- Hinged cover that closes a 16 A outlet watertight when no plug is in. Blue marks 230 V.
- Datum: wall face on the outlet's axis; y up, z outward.
- Housing: round mouth, 57 mm across, at z 48. Hinge pin 3 mm thick at y 37, z 26, fixed in two ears 31 mm apart. A rib midway between them, its outer edge at y 35.9 from z 18.1 to 20.6, can serve as a stop; the lid should open 100°.
- Seal: sponge ring, 43 to 57 mm across, stuck to the lid and squeezed from 2.5 to 1.7 mm.
- Locking ring, carried by the lid and turning 40° on it: eye 42.2 mm, 2.5 mm thick there; skirt 32.7 mm in inside radius, down to z 36. Its stops suit an arm 17 mm wide.
- Closing spring: coil 6.3 mm long on the pin, right of the arm.
- Water 0.34 m deep; −20 to +40 °C.
- 12,000 a year for 2,000 boards.

The hinge sits outside the locking ring and the seal inside it, so the lid needs an arm that gets past the ring. The arm runs down between barrel and skirt, where there is 4.2 mm of room. It is 2.3 mm thick, starts 0.8 mm off the barrel, and turns out to the pin only below the skirt.

PA6 V0 is injection moulded in blue. It is tough enough for a snap fit: the ring is pushed over a bead 43 mm across, which holds its 42.2 mm eye by 0.4 mm a side. The boss inside the ring is hollow, with walls of about 2 to 2.5 mm, so it cools evenly. Water adds only 3.3 kPa × 2,550 mm² = 8 N.

The plate's underside lies at z 49.7, which leaves the seal its 1.7 mm. The knuckle turns on the pin in a 3.2 mm bore. A heel 6.5 mm long meets the housing's rib at 100°. A sleeve on the left fills the space to the ear and stops the lid drifting that way.

CAD program (OpenSCAD, mm):

```openscad
// Lid 16A 3P.

$fn = 96;

SEAL_SEAT = 1.7;
DRAFT = 0.5;
SLOPE = tan(DRAFT);
PLAY = 0.2;  // a side, between mouldings
RING_WALL = 2.5;
LID_T = 2.5;
LID_OVER = 0.3;
LID_CROWN = 10;
BEAD = 0.6;
BEAD_H = 1.2;
ARM_GAP = 0.8;
ARM_T = 2.3;
ARM_WEB = 3;
HINGE_OUT = 8.5;
HINGE_BACK = 22;
HINGE_W = 37;
HINGE_EAR = 3;
KNUCKLE_W = 17;
KNUCKLE_R = 3.5;
HEEL = 6.5;
PIN_D = 3;
PIN_PLAY = 0.2;

barrel = 28.5;
mouth = 48;
boss = 43 / 2;

hy = barrel + HINGE_OUT;
hz = mouth - HINGE_BACK;

// Underside and top of the shut lid's plate
under = mouth + SEAL_SEAT;
top = under + LID_T;

edge = barrel + LID_OVER;
bead = top + RING_WALL + PLAY;
crown = mouth + LID_CROWN;
hollow = boss - LID_T;

eps = 0.01;
arc_steps = 8;

// Points of an arc that leaves the axis level at the height z and falls to the point end, which is left out
function dome(z, end, steps) =
    let (drop = z - end[1],
         r = (end[0] * end[0] + drop * drop) / (2 * drop),
         sweep = asin(end[0] / r))
    [for (i = steps) let (a = sweep * i / arc_steps) [r * sin(a), z - r + r * cos(a)]];

// A round boss or cored hole along z: d across at the height tip, and wider by the draft toward the height root
module peg(d, tip, root) {
    rotate_extrude()
        polygon([[0, root], [d / 2 + abs(tip - root) * SLOPE, root], [d / 2, tip], [0, tip]]);
}

// Plate and crowned boss, with a bead that the ring snaps over
module plate() {
    rim = [
        [hollow - PLAY, bead + BEAD_H - LID_T], [hollow, under], [edge, under], [edge, top],
        [boss - BEAD, top], [boss - BEAD, bead], [boss, bead], [boss, bead + BEAD_H / 2],
        [boss - 1, bead + BEAD_H]
    ];
    rotate_extrude()
        polygon(concat(
            rim,
            dome(crown, rim[len(rim) - 1], [arc_steps - 1 : -1 : 0]),
            dome(crown - LID_T, rim[0], [0 : arc_steps - 1])
        ));
}

// The arm that runs from the lid's plate, down inside the ring, and out to the knuckle
module lid_arm() {
    inner = barrel + ARM_GAP;
    lean = (top - hz) * SLOPE;
    low = hz - ARM_WEB;
    intersection() {
        rotate_extrude()
            polygon([
                [barrel, under], [inner, under], [inner + lean, low + 1.5], [inner + lean + 1.5, low],
                [hy + 1, low], [hy + 1, hz], [inner + ARM_T + lean, hz], [inner + ARM_T, top], [barrel, top]
            ]);
        translate([-KNUCKLE_W / 2, 0, 0])
            cube([KNUCKLE_W, 2 * hy, top + 1]);
    }
}

// Knuckle and heel
module knuckle() {
    rotate([90, 0, 90])
        linear_extrude(height = KNUCKLE_W, center = true) {
            circle(KNUCKLE_R);
            polygon([[0, 0], [HEEL, 0], [HEEL - 0.5, 2], [0, 3]]);
        }
}

difference() {
    union() {
        plate();
        lid_arm();
        // The spring lies to the right of the knuckle, a sleeve fills the room to the left
        translate([0, hy, hz]) {
            knuckle();
            rotate([0, -90, 0])
                peg(2 * KNUCKLE_R - 0.5, HINGE_W / 2 - HINGE_EAR - PLAY / 2, KNUCKLE_W / 2 - 1);
        }
    }
    // Bore for the hinge pin, drafted from the middle toward both ends
    translate([0, hy, hz])
        rotate([0, -90, 0])
            for (side = [-1, 1])
                peg(PIN_D + PIN_PLAY, -side * eps, side * HINGE_W / 2);
}
```
